This plate carries a small pneumatic ring feeder and ties its three support bars together. One is needed. Positions run from the left edge (x) and the centre line (y), in mm.

- Bars below, 16 wide and 125 long, centred at x = 8, 174 and 292. M4 countersunk screws enter the outer two from above at y = ±56.
- A channel 40 wide lies on top along the centre line. M5 countersunk screws hold it from below at x = 55 and 250; M5 screws from the middle bar pass through at (174, ±11).
- M5 screws of the cylinder's foot pass through at (5, ±16).
- An air valve is held from above by two M4 bolts at (89.4, -50.6) and (110.4, -51.9). They reach 5 below the top face.
- Air tubes run underneath between x = 182 and 284, so nothing may hang down there.
- Mass at most 0.6 kg; dry room.

The bars set the outline: 300 x 125 mm. At 5 mm thick, aluminium weighs about 0.5 kg, while steel would come to nearly 1.5 kg, so the mass limit decides the material.

The thickness also suits the screws. The M4 valve bolts get 5 mm of thread, 1.25 diameters, without loose nuts to hold under the plate. The M5 countersinks, 11.2 mm across, go in from below and take 2.9 mm of the 5, so those heads don't stand out below. The four M4 countersinks are on top.

The blank is laser-cut with 1 mm corner radii. All holes are drilled afterwards, because most need a tap or a countersink anyway. The through holes for M5 are 5.5 mm, which leaves the screws a little room to find their threads in the bar below and the channel above.

The part in OpenSCAD (millimetres):

```openscad
// Base plate.

$fn = 96;

// ISO 273 medium
CLEAR_M4 = 4.5;
CLEAR_M5 = 5.5;
// countersinks for ISO 2009 M4 and ISO 10642 M5
SINK_M4 = 9.4;
SINK_M5 = 11.2;
PLATE_L = 300;
PLATE_W = 125;
PLATE_T = 5;
PLATE_R = 1;
BAR_W = 16;
MIDDLE_BAR_X = 174;
CORNER_Y = 56;
CHANNEL_SCREW_X = [55, 250];  // M5 from below
BAR_SCREW_Y = 11;
BRACKET_X = 17;
FOOT_HOLE = 12;
FOOT_HOLE_Y = 16;
VALVE_X = 100.5;
VALVE_Y = -41.3;
VALVE_TURN = -3.5;
VALVE_BOLT_X = 10.5;
VALVE_BOLT_Y = -10;
CORNER_HOLES = [for (x = [BAR_W / 2, PLATE_L - BAR_W / 2], y = [-CORNER_Y, CORNER_Y]) [x, y]];
FOOT_HOLES = [for (y = [-FOOT_HOLE_Y, FOOT_HOLE_Y]) [BRACKET_X - FOOT_HOLE, y]];
CHANNEL_HOLES = [for (x = CHANNEL_SCREW_X) [x, 0]];
MIDDLE_HOLES = [for (y = [-BAR_SCREW_Y, BAR_SCREW_Y]) [MIDDLE_BAR_X, y]];
eps = 0.01;

module plate_blank() {
    linear_extrude(PLATE_T)
        translate([PLATE_R, PLATE_R - PLATE_W / 2])
            offset(r = PLATE_R)
                square([PLATE_L - 2 * PLATE_R, PLATE_W - 2 * PLATE_R]);
}

// Through hole, down from z = 0
module hole(d) {
    translate([0, 0, -PLATE_T - eps])
        cylinder(d = d, h = PLATE_T + 2 * eps);
}

// Through hole with a 90 degree countersink at z = 0
module countersunk_hole(d, sink) {
    depth = (sink - d) / 2;
    hole(d);
    translate([0, 0, -depth])
        cylinder(r1 = d / 2, r2 = sink / 2 + eps, h = depth + eps);
}

difference() {
    plate_blank();

    translate([0, 0, PLATE_T]) {
        for (p = CORNER_HOLES)
            translate(p) countersunk_hole(CLEAR_M4, SINK_M4);
        for (p = concat(FOOT_HOLES, MIDDLE_HOLES))
            translate(p) hole(CLEAR_M5);
        translate([VALVE_X, VALVE_Y])
            rotate(VALVE_TURN)
                for (x = [-VALVE_BOLT_X, VALVE_BOLT_X])
                    translate([x, VALVE_BOLT_Y]) hole(4);  // M4
    }

    for (p = CHANNEL_HOLES)
        translate(p) rotate([180, 0, 0]) countersunk_hole(CLEAR_M5, SINK_M5);
}
```
